We need the piston for the hydraulic damper of a prosthetic knee. It runs in a honed 26 mm aluminium barrel with a stroke of 35.2 mm. Between the relief valve's head below and the gland above there are 51.5 mm, so its length must stay under 16 mm. The honed bore ends 4.9 mm below the gland and widens to 27 mm there.

The rod comes from above: 10 mm diameter, then a 30° cone down to an M8 stud, 12.5 mm long from the start of the cone. Below, a return spring of 23.5 mm outside and 1.4 mm wire pushes up against the piston and has to stay centred. Use a stock double-acting seal, 26 x 21.1 x 2.2, and a split guide band, 26 x 22.9 x 4.

Oil pressure reaches 160 bar from below, a thrust of 8.5 kN. It works at every step. Yearly need: 500.

Aluminium on an aluminium barrel would score, so the metal never touches. The skirt is 25.6 mm across, 0.2 mm clear all round, and the guide band bears on the wall. With the knee straight the piston stops 1.5 mm short of the gland: the band's upper 2.3 mm then stand in the widened mouth and 1.7 mm still bear, while the seal stays 3.1 mm inside the honed bore. The damper hangs between two pins, so the band has little side load to carry.

The seal sits at the lower end, towards the higher pressure, with the band above it. The two grooves and their lands fit in a skirt 10 mm long. A boss below, 20.3 mm across and 3 mm long, enters the spring's 20.7 mm bore and centres it. The whole piston is 13 mm long, which leaves about 3 mm of spare travel shared between the two ends.

The M8 thread runs on through the boss, so the full stud is used. At the top a 30° seat takes the rod's cone: it centres the rod, and the oil's upward thrust presses the two together. When the knee straightens, the oil above pushes the other way, so anaerobic thread lock holds the thread and seals it. The piston is 7075, turned with both grooves and the thread in one chucking so that they run true, and then anodised.

CAD program (CadQuery, mm):

```python
"""Piston."""

import math
import cadquery as cq


def tan(degrees):
    return math.tan(math.radians(degrees))


LEAD_IN, SEAL_LEAD = 0.5, 30  # edge chamfer; angle of the rod's cone and its seat to the axis
BORE = 26
ROD_D = 10
PISTON_T = 10
PISTON_PLAY, PISTON_GROOVE, BAND_GROOVE, PISTON_BOSS = 0.4, (21.1, 2.4, 2.2), (22.9, 6.9, 4.2), (20.3, 3)


def groove(outside, root, middle, width):
    return (outside / 2, middle - width / 2), (root / 2, middle - width / 2), (root / 2, middle + width / 2), (outside / 2, middle + width / 2)


ROD_R = ROD_D / 2 - 0.02
ROD_CONE = (ROD_R - 4) / tan(SEAL_LEAD)


def skirt(play, thick, *grooves):
    r = (BORE - play) / 2
    return (r - LEAD_IN, 0), (r, LEAD_IN), *(corner for sizes in grooves for corner in groove(2 * r, *sizes)), (r, thick - LEAD_IN), (r - LEAD_IN, thick)


PISTON = ((4, -PISTON_BOSS[1]), (PISTON_BOSS[0] / 2 - LEAD_IN, -PISTON_BOSS[1]), (PISTON_BOSS[0] / 2, LEAD_IN - PISTON_BOSS[1]), (PISTON_BOSS[0] / 2, 0), *skirt(PISTON_PLAY, PISTON_T, PISTON_GROOVE, BAND_GROOVE),
          (ROD_R, PISTON_T), (4, PISTON_T - ROD_CONE))

result = cq.Workplane("XZ").polyline(PISTON).close().revolve(360, (0, 0), (0, 1))
```
